We need 120,000 pins a year for the folding arms of a small drone, each of them axle and clamp for one hinge. Measured from the face under its head, the pin passes a moulded cheek with a 3.15 mm hole, two steel cams bored 3.05 and 3.06 mm, and the arm's hub, bored 3.1 mm from 11.5 to 13.2 mm, and at 13.4 mm it meets the face of an M2 threaded insert 3 mm long; the head lies in a 5.2 mm recess 1 mm deep and may stand slightly proud. The hinge's spring pulls on the pin with up to 78 N, a hard landing pushes the hub sideways with about 160 N close to the insert, and the pin is driven from the head end with the 1.5 mm hexagon key that the product's owner already has.

A plain axle would need a second fastener, so this is a shoulder screw: a 3 mm shank, 13.4 mm long, that lands on the insert's face and fixes the distance between the cheeks however hard it is driven. The M2 end is 2.7 mm long and stays inside the insert.

Cold heading in 23MnB4 suits 120,000 a year, since it forms head, socket and shank from wire with hardly any waste.

The head is 4.8 mm across and 1.4 mm high, with a hexagon socket 1 mm deep. The socket is 1.54 mm across flats, since one of 1.5 mm, the full size of the key, would leave the key no play; it may be made between 1.52 and 1.56 mm. Behind the shoulder a relief, 1.55 mm across and 0.4 mm long, lets the shoulder seat square. It is also the weakest section, at 1.89 mm²: the spring pulls it at 78 / 1.89 = 41 MPa, and the landing shears it at up to 160 / 1.89 = 85 MPa.

The landing also bends the pin. The hub's middle is 1.05 mm from the insert, and on a loose pin 160 × 1.05 = 168 N mm would put up to 168 / 0.366 = 460 MPa on the relief. So the pin is driven to 0.2 N m, which clamps the shoulder with about 200 / (0.2 × 2) = 500 N. Less the spring's 78 N, that keeps the shoulder's ring, 3 mm outside and 2 mm inside, shut up to 422 × 0.54 = 228 N mm, and the ring carries the bending. The relief then stands at 500 / 1.89 = 265 MPa, plus the twist of driving. The pins must therefore be hardened and tempered to class 8.8, with a yield of 640 MPa, and their threads locked in the inserts.

The part in CadQuery (millimetres):

```python
"""Hinge pin."""

import math

import cadquery as cq

KEY_AF, KEY_DEEP, RELIEF_D, RELIEF = 1.5, 1.0, 1.55, 0.4  # shoulder screws
KEY_PLAY = 0.04  # of the key in its socket, across flats
KNUCKLE_HIGH = 10
PIN_D, PIN_HEAD_D, PIN_HEAD_HIGH, PIN_SEAT_Z, PIN_THREAD = 3, 4.8, 1.4, -2.6, 2.7  # PIN_SEAT_Z: the face under the head, from the arm's lower face; in the part below, the face under the head is z = 0 and the shank runs toward -Z
SHIM = 0.8


def turned(profile):
    """Revolves a list of (radius, z) about Z."""
    return cq.Workplane("XZ").polyline(profile).close().revolve(360, (0, 0), (0, 1))


PIN_LONG = KNUCKLE_HIGH + SHIM - PIN_SEAT_Z
head_d = PIN_HEAD_D
head = PIN_HEAD_HIGH
shank_d = PIN_D
shank = PIN_LONG
thread = PIN_THREAD

screw = turned([(0, head), (head_d / 2 - 0.2, head), (head_d / 2, head - 0.2), (head_d / 2, 0), (shank_d / 2, 0), (shank_d / 2, -shank), (RELIEF_D / 2, -shank),
                (RELIEF_D / 2, -shank - RELIEF), (1, -shank - RELIEF), (1, 0.2 - shank - thread), (0.8, -shank - thread), (0, -shank - thread)])
socket = (
    cq.Workplane("XY", origin=(0, 0, head))
    .polygon(6, (KEY_AF + KEY_PLAY) / math.cos(math.pi / 6))
    .extrude(-KEY_DEEP)
)

result = screw.cut(socket)
```
